A thin sheet hood arches over a roller brush. Each end needs a closing piece that is joined to the hood for good, and by which the hood is held removably to the head's end plate. 600 are needed a year.

Positions are from the roller's axis (x forward, z up, mm).
- The hood is 1 thick aluminium 5052. Its inside radius is 78 about (0, 39), and its rear wall runs straight down below that. In front, the arc ends at (77, 50), and the wall leans 8° forward from there down to z 37.
- The end plate has 5.5 holes at (-48, 81), (-14, 83), (38, 65) and (60, 25).
- The bristles, 75 in radius, end 8 from the plate.
- A 38 collar on the roller turns up to 1.5 from the plate.
- A beam's top lies at z 10, and a spray bar starts at x 80.

The piece carries half of the hood's 1.1 kg, and knocks. Spray reaches it.

The hood is too thin to hold a thread, so this piece brings the thickness. It is 6 mm 5052, the hood's own alloy, and is welded in. It gives M5 screws 6 mm of thread and leaves 2 mm to the bristles.

A laser cuts the outline: an arch of 77.8 mm radius, 0.2 mm inside the hood, which slips in and leaves a narrow seam to weld. In front, the hood's wall leans away from the cap, and over its last 13 mm the gap grows to 1.3 mm. The weld ends where the lean begins; the 258 mm of seam up to there hold the cap. The sides run straight down to 15 mm above the roller's axis, clear of the beam and the spray bar.

A 56 mm radius round the roller's axis is cut away. Without an opening there, the 38 mm collar would strike the cap's lower edge. Four holes match the end plate's and are tapped M5, so the screws go in from outside and the hood lifts off without loose nuts. The cap is tumbled before welding and coated with the hood.

CAD program (OpenSCAD, mm):

```openscad
// Hood cap, drawn in side view: x points forward and y up, and the roller's axis lies at (282, 75).

$fn = 192;

SEAM = 0.2;
BRUSH_X = 282;
BRUSH_Z = 75;
HOOD_R = 79;
HOOD_Z = 114;
HOOD_T = 1;
HOOD_CAP_T = 6;
HOOD_CAP_LOW = 90;
HOOD_CAP_CUT = 56;
BAND_SCREWS = [[234, 156], [268, 158], [320, 140]];
CAP_SCREW = [342, 100];

r = HOOD_R - HOOD_T - SEAM;

module cap() {
    linear_extrude(HOOD_CAP_T)
        difference() {
            translate([BRUSH_X, HOOD_Z]) {
                circle(r);
                translate([-r, -r]) square([2 * r, r]);
            }
            translate([BRUSH_X - 2 * r, HOOD_CAP_LOW - r]) square([4 * r, r]);
            translate([BRUSH_X, BRUSH_Z]) circle(HOOD_CAP_CUT);
            for (p = concat(BAND_SCREWS, [CAP_SCREW]))
                translate(p) circle(2.5);
        }
}

cap();
```
